- Oval cover on each flank of a restaurant robot's base; it also carries two lit arcs. 4,000 a year.
- Datum: its outermost point; u along the robot, v up, depth inward, mm.
- Opening in the white body: an ellipse 168.8 x 152.8.
- Fore and aft, the round ends of a sensor slot intrude: circles of 48.4 centred at u ±85.
- Two diffusers, 13 wide and about 3 thick, lie flush along the upper and lower rim, beyond v ±30.
- Behind: a steel plate at depth 20.6, with 3.4 holes at u ±16, v 0 and at u ±32, v ±43.
- An LED board, 44 x 136 x 1.6, lies on that plate and lights the diffusers at v ±67.5. It has holes at u ±16.
- Knees and trolleys bump it; no screw may show.

White ABS, moulded, gives a glossy face with every boss in one shot. The disc is 168 x 152, so a 0.4 gap runs round it. Its face is part of a sphere of 290 radius with a 2.5 wall; the curve stiffens it against knees.

Six bosses point inward for tapping screws from behind the steel plate, which keeps the face clean. The two at u ±16 end at depth 19 and clamp the LED board against the plate. The other four end at 20.6 and stand on the plate itself, further out.

The bosses are up to 2.4 thick at the root, where a 2.5 wall bears 1.5: on a plain wall they would leave six sink marks on the face. So a groove 0.7 deep and about 1.5 wide rings each root on the inside. Every pilot runs on to 1.8 under the face; one that stopped at 3.6 would leave a solid lump there. The largest ball that fits in a root is then 1.8 + 2.4² / (4 x 1.8) = 2.6 across, close to the wall's own 2.5. On a plain wall it would be 3.1.

Along the upper and lower rims the face steps down by 3 to bed the diffusers. A 40 x 6 window in each step lets the light through. Notches of 25 radius at both ends clear the slot's round ends by 0.8.

The gate sits on the rim under a diffuser, where its mark is hidden.

The part in build123d (millimetres):

```python
"""Side disc."""

import math
from functools import cache
from build123d import *

WALL = 3  # depth of the step that beds the diffusers
THIN = 2.5  # the disc's wall
DRAFT = 1  # degrees, on the light windows and the grooves
PILOT, BOSS_D = 2.3, 6.4  # for 2.9 tapping screws
DISC_A = 84
DISC_B = 76
DISC_DOME = 290
ARC_W, ARC_END, DISC_NOTCH_Y, DISC_NOTCH_R = 13, 30, 85, 25
DISC_SCREW_Y, DISC_BOSS, ARC_WINDOW_Y, BOARD_T = 16, 19, 67.5, 1.6
DISC_STAY = (32, 43)  # four more bosses carry the disc near its rim
ROOT_WALL, GROOVE_D = 1.8, 9.6  # against sink marks: what is left of the wall at a boss's root, and the outside of the groove round it
X = Vector(1, 0, 0)
Z = Vector(0, 0, 1)
SIDES = (-1, 1)


def block(x0, x1, y0, y1, z0, z1):
    return Solid.make_box(abs(x1 - x0), abs(y1 - y0), abs(z1 - z0), Plane((min(x0, x1), min(y0, y1), min(z0, z1))))


def peg(at, way, d, length, draft=0.0):
    """A cylinder from at along way; with draft it widens as it goes."""
    plane = Plane(Vector(at), z_dir=Vector(way))
    return Solid.make_cone(d / 2, d / 2 + length * math.tan(math.radians(draft)), length, plane) if draft else Solid.make_cylinder(d / 2, length, plane)


def pad(at, way, across, w, h, r, length, draft=0.0):
    """A rounded rectangle, w along across, drawn from at along way; with draft it widens as it goes."""
    wires = []
    for d in (0, length):
        grow, plane = d * math.tan(math.radians(draft)), Plane(Vector(at) + Vector(way) * d, Vector(across), Vector(way))
        face = Face.make_rect(w + 2 * grow, h + 2 * grow)
        wires.append(plane * (face.fillet_2d(r + grow, face.vertices()) if r else face).outer_wire())
    return Solid.make_loft(wires, ruled=True) if draft else Solid.extrude(Face(wires[0]), Vector(way) * length)


def bosses(tops, way, length):
    """Bosses for tapping screws, from their tops along way into the wall."""
    return [peg(p, way, BOSS_D, length, 0.6) for p in tops]


def pilots(tops, way, length):
    return [peg(p, way, PILOT, length, -0.5) for p in tops]


def dome(drop):
    """The sphere that a side disc is cut from, drop under its outside. The disc's own frame has the crown at the origin, and z outward."""
    return Pos(0, 0, -DISC_DOME) * Solid.make_sphere(DISC_DOME - drop, Plane.YZ)


def disc_prism(inset):
    return Solid.extrude(Face(Wire([Edge.make_ellipse(DISC_A - inset, DISC_B - inset, Plane.XY.offset(-30))])), Z * 35)


def arc_zone(side, grow=0.0):
    """Where a light arc lies."""
    return block(-100, 100, side * (ARC_END - grow), side * 100, -29, 4).cut(disc_prism(ARC_W + grow))


@cache
def disc_body(wall=0.0):
    return (dome(wall) & block(-110, 110, -110, 110, -28, 3)).cut(*[arc_zone(s, wall).cut(dome(wall + WALL)) for s in SIDES])


def disc_outline():
    return disc_prism(0).cut(*[pad((s * (DISC_NOTCH_Y + 10), 0, -31), Z, X, 2 * DISC_NOTCH_R + 20, 2 * DISC_NOTCH_R, DISC_NOTCH_R - 0.1, 40) for s in SIDES])


DISC_BOSSES = [(s * DISC_SCREW_Y, 0, -DISC_BOSS) for s in SIDES]
DISC_STAYS = [(s * DISC_STAY[0], u * DISC_STAY[1], -DISC_BOSS - BOARD_T) for s in SIDES for u in SIDES]

with BuildPart() as disc:
    add(disc_body())
    add(disc_body(THIN), mode=Mode.SUBTRACT)
    add(disc_outline(), mode=Mode.INTERSECT)
    add([peg((x, y, 0), -Z, GROOVE_D, DISC_BOSS, DRAFT) & dome(ROOT_WALL) for x, y, _ in DISC_BOSSES + DISC_STAYS], mode=Mode.SUBTRACT)  # the bosses fill these but for a groove
    add(bosses(DISC_BOSSES, Z, DISC_BOSS - 1.5) + bosses(DISC_STAYS, Z, DISC_BOSS - 4.4))
    add(pilots(DISC_BOSSES, Z, DISC_BOSS - 2.24) + pilots(DISC_STAYS, Z, DISC_BOSS - 5.2), mode=Mode.SUBTRACT)  # they end ROOT_WALL under the face
    add([pad((0, s * ARC_WINDOW_Y, -20), Z, X, 40, 6, 2.5, 20, DRAFT) for s in SIDES], mode=Mode.SUBTRACT)  # light falls through here into the arcs

result = disc.part
```
